- Driven side plate of a small robot's upper arm. It carries torque from a servo at the shoulder to the elbow. Datum: shoulder axis at (0, 0), elbow axis at (148, 0) mm.
- Shoulder: lies flat on a 20 mm servo horn with four M3 threads on a 14 mm circle, at 45 degrees to the arm's line. The servo's M3 centre screw passes through on the axis.
- Elbow: an M3 screw clamps a 5.95 mm axle against the plate's inner face. The distance between the axes sets a parallelogram, so this hole must place the screw closely.
- A second plate runs parallel, joined by 7 mm spacers with M3 threads at (39, 0) and (94, 0).
- Torque: 0.45 N m held, 2 N m if the arm jams.
- Dry rooms; 1,000 a year.

Two newton metres is little torque for a plate this wide, so weight and a true pivot distance matter more than strength. I use 2 mm aluminium 5052, laser cut, tumbled and anodised black. All the holes come from one cut, with no bend between the two axes.

The shoulder end has a radius of 15 mm, which leaves 5 mm outside the horn. The elbow end has 10 mm, and straight sides join them, because the bending moment falls towards the elbow. At the first spacer hole a jam gives 2000 x 109/148 = 1,470 N mm on a 27 mm wide section: about 6 MPa. Each horn screw then carries 2000 / (4 x 7) = 71 N.

The holes on the two axes are 3.2 mm, a close fit on M3. The horn and spacer holes are 3.4 mm, so that those six screws don't fight over position.

CAD program (FreeCAD, mm):

```python
"""Near upper arm."""

from math import atan2, cos, degrees, radians, sin, sqrt

import FreeCAD as App
import Part
from FreeCAD import Vector

T = 2  # every plate
M3_HOLE = 3.4
M3_PIVOT_HOLE = 3.2  # close clearance: it sets the links' lengths
HORN_CIRCLE = 14
UPPER_L = 148


def polar(length, angle, start=(0, 0)):
    return Vector(start[0] + length * cos(radians(angle)), start[1] + length * sin(radians(angle)), 0)


UPPER_ENDS = (15, 10)
UPPER_SPACERS = (39, 94)

HORN_HOLES = [polar(HORN_CIRCLE / 2, a) for a in range(45, 360, 90)]

big, small = UPPER_ENDS
touch = 90 - degrees(atan2(big - small, sqrt(UPPER_L**2 - (big - small) ** 2)))
big_top, big_bottom = polar(big, touch), polar(big, -touch)
small_top, small_bottom = polar(small, touch, (UPPER_L, 0)), polar(small, -touch, (UPPER_L, 0))
outline = Part.Wire([
    Part.Arc(big_top, Vector(-big, 0, 0), big_bottom).toShape(),
    Part.LineSegment(big_bottom, small_bottom).toShape(),
    Part.Arc(small_bottom, Vector(UPPER_L + small, 0, 0), small_top).toShape(),
    Part.LineSegment(small_top, big_top).toShape(),
])
plate = Part.Face(outline).extrude(Vector(0, 0, T))

holes = [Part.makeCylinder(M3_PIVOT_HOLE / 2, T, Vector(x, 0, 0)) for x in (0, UPPER_L)]
holes += [Part.makeCylinder(M3_HOLE / 2, T, p) for p in [Vector(x, 0, 0) for x in UPPER_SPACERS] + HORN_HOLES]
plate = plate.cut(holes)

result = plate
Part.show(result)
```
